One pin joins the lid of a waffle iron to its lower half. Datum: the hinge's middle, x = 0 along the pin's axis.
- Lid: two aluminium lugs, x = ±8.5 to ±13.5, with 4.0 mm reamed holes. The pin must stay fast in the lid.
- Lower half: two aluminium cheeks, x = ±14 to ±20, with upright slots 4.2 mm wide. The pin turns in them and slides up and down by 3 mm.
- It is pushed in from one side, through a slot, after the halves are brought together.
- Sheet metal begins at x = ±21.5.
- With the lid forced against its open stop, each cheek loads the pin with 750 N.
- Steam, batter and wet cloths; no oil.
- 60,000 a year.

Bending settles the material. From the middle of a cheek to the lug's face is 3.5 mm, so a 3.9 mm pin sees 750 × 3.5 / 5.8 = 450 MPa. Annealed 420 stainless yields at about 350 MPa; hardened, it has ample reserve, and it resists steam.

The shank is 3.9 mm, free in the 4.0 mm holes and the 4.2 mm slots. One collar of 4.1 mm, 5 mm long, lies where the first lug will be. It is knurled and bites into that lug by 0.1 mm on diameter, yet still passes the slot on its way in. Only one lug is gripped, so the shank slides freely through the other.

The pin is 40 mm long and ends flush with the cheeks. It has no head, so a fixture's stop sets its depth. It is cut from wire, upset to form the collar, knurled and hardened. Both ends are chamfered by 0.4 mm to find the holes.

The model, in FreeCAD:

```python
"""Hinge pin."""

import FreeCAD as App
import Part
from FreeCAD import Vector

PIN_D = 4
PIN_PLAY = 0.1
KNURL_FIT = 0.1
BLOCK_W = 40
CHEEK_T = 6
KNUCKLE_T = 5
KNUCKLE_PLAY = 0.5
KNURL = (CHEEK_T + KNUCKLE_PLAY, CHEEK_T + KNUCKLE_PLAY + KNUCKLE_T)


def turned(*points):
    """The solid that an outline of (r, z) sweeps about z."""
    outline = [Vector(r, 0, z) for r, z in points]
    face = Part.Face(Part.makePolygon(outline + outline[:1]))
    return face.revolve(Vector(0, 0, 0), Vector(0, 0, 1), 360)


def pin_outline():
    """The end nearer to the knurl, which goes in last, lies at z = 0."""
    shank, knurl = (PIN_D - PIN_PLAY) / 2, (PIN_D + KNURL_FIT) / 2
    return [(0, 0), (shank - 0.4, 0), (shank, 0.4), (shank, KNURL[0] - 0.3), (knurl, KNURL[0]), (knurl, KNURL[1]), (shank, KNURL[1] + 0.3),
            (shank, BLOCK_W - 0.4), (shank - 0.4, BLOCK_W), (0, BLOCK_W)]


result = turned(*pin_outline())
Part.show(result)
```
